- Number: 100 a year, one in each automatic crane hook.
- Task: let a motor's crank push a spring-loaded lock out, and leave the lock free to be drawn out by hand while the crank stands still.
- Datum: the crank's pin, 8 mm in diameter, which moves on a radius of 24 mm.
- The lock has a parallel pin of 10 mm. When the crank has pushed it fully out, the pins are 65.1 mm apart. When it is drawn by hand with the crank at rest, they come to stand 96.7 mm apart.
- Push: 85 N in normal work, 150 N if the lock jams in mid-stroke. It never has to pull.
- Between the crank's face and a coil spring there is 4 mm of room along the pins.
- Damp air, some rain.

It only ever pushes, so a flat link does the job, with an eye at one end and a slot at the other. The slot's near end stops the 10 mm pin at 65.1 mm from the eye and drives it out. The far end lets it go to 98.1 mm, 1.4 mm more than the hand stroke needs, so the two ways of opening never fight each other.

I cut it by laser from 3 mm S355, which fits the 4 mm of room. The slot is 10.3 mm wide and stays as cut. The eye turns on the crank's pin at every stroke, so it is drilled and reamed to 8 mm in a jig.

About 3.5 mm of steel surrounds the eye, and a little more the slot. At 150 N the stress is negligible, so these widths are set by handling. Zinc plating keeps off rust.

CAD program (FreeCAD, mm):

```python
"""Drive link."""

import math
import FreeCAD as App
import Part
from FreeCAD import Vector


def swung(point, angle, about=(0, 0)):
    """A point of the plane, turned anticlockwise about another."""
    x, y = point[0] - about[0], point[1] - about[1]
    c, s = math.cos(math.radians(angle)), math.sin(math.radians(angle))
    return about[0] + c * x - s * y, about[1] + s * x + c * y


def along(point, length, angle):
    return swung((point[0] + length, point[1]), angle, point)


def bearing(start, end):
    return math.degrees(math.atan2(end[1] - start[1], end[0] - start[0]))


JAW_AT = (150, -227.5)
JAW_SEATED = 88
NOTCH_AT = (180, -467.5)
SMALL_PIN_D = 8
LOCK_AT, LOCK_SWING = (-179, 24), 17.5
FOOT_SHUT = swung(NOTCH_AT, -JAW_SEATED, JAW_AT)
LOCK_SHUT = bearing(LOCK_AT, FOOT_SHUT) + 90
LOCK_OPEN = LOCK_SHUT - LOCK_SWING
CROSS_PIN_D = 10
DRIVE_PIN = (0, -100)


def on_lock(point, angle=LOCK_OPEN):
    return swung((LOCK_AT[0] + point[0], LOCK_AT[1] + point[1]), angle, LOCK_AT)


MOTOR_AT = (-97, -42)
CRANK_R = 24
LINK_T = 3
LINK_EYE_R = 7.5
LINK_SLOT_R = 9
CRANK_OPEN = bearing(MOTOR_AT, on_lock(DRIVE_PIN))
CRANK_PIN_AT = along(MOTOR_AT, CRANK_R, CRANK_OPEN)
DRIVE_LINK_L, DRIVE_SLOT_L = math.dist(CRANK_PIN_AT, on_lock(DRIVE_PIN)), 33
slot_from = DRIVE_LINK_L
slot_to = DRIVE_LINK_L + DRIVE_SLOT_L


def line(start, end):
    return Part.LineSegment(Vector(start[0], start[1], 0), Vector(end[0], end[1], 0)).toShape()


def arc(x, radius, start, end):
    """An anticlockwise arc about a point of the x axis, between two angles."""
    circle = Part.Circle(Vector(x, 0, 0), Vector(0, 0, 1), radius)
    return Part.Arc(circle, math.radians(start), math.radians(end)).toShape()


def plate(edges):
    return Part.Face(Part.Wire(edges)).extrude(Vector(0, 0, LINK_T))


lean = math.degrees(math.acos((LINK_EYE_R - LINK_SLOT_R) / slot_from))
link = plate([
    arc(0, LINK_EYE_R, lean, 360 - lean),
    line(along((0, 0), LINK_EYE_R, -lean), along((slot_from, 0), LINK_SLOT_R, -lean)),
    arc(slot_from, LINK_SLOT_R, 360 - lean, 270),
    line((slot_from, -LINK_SLOT_R), (slot_to, -LINK_SLOT_R)),
    arc(slot_to, LINK_SLOT_R, 270, 450),
    line((slot_to, LINK_SLOT_R), (slot_from, LINK_SLOT_R)),
    arc(slot_from, LINK_SLOT_R, 90, lean),
    line(along((slot_from, 0), LINK_SLOT_R, lean), along((0, 0), LINK_EYE_R, lean)),
])

slot_r = (CROSS_PIN_D + 0.3) / 2
x0, x1 = slot_from + 0.3 / 2, slot_to - 0.3 / 2
slot = plate([
    arc(x0, slot_r, 90, 270),
    line((x0, -slot_r), (x1, -slot_r)),
    arc(x1, slot_r, 270, 450),
    line((x1, slot_r), (x0, slot_r)),
])
hole = Part.makeCylinder(SMALL_PIN_D / 2, LINK_T)

result = link.cut(slot).cut(hole)
Part.show(result)
```
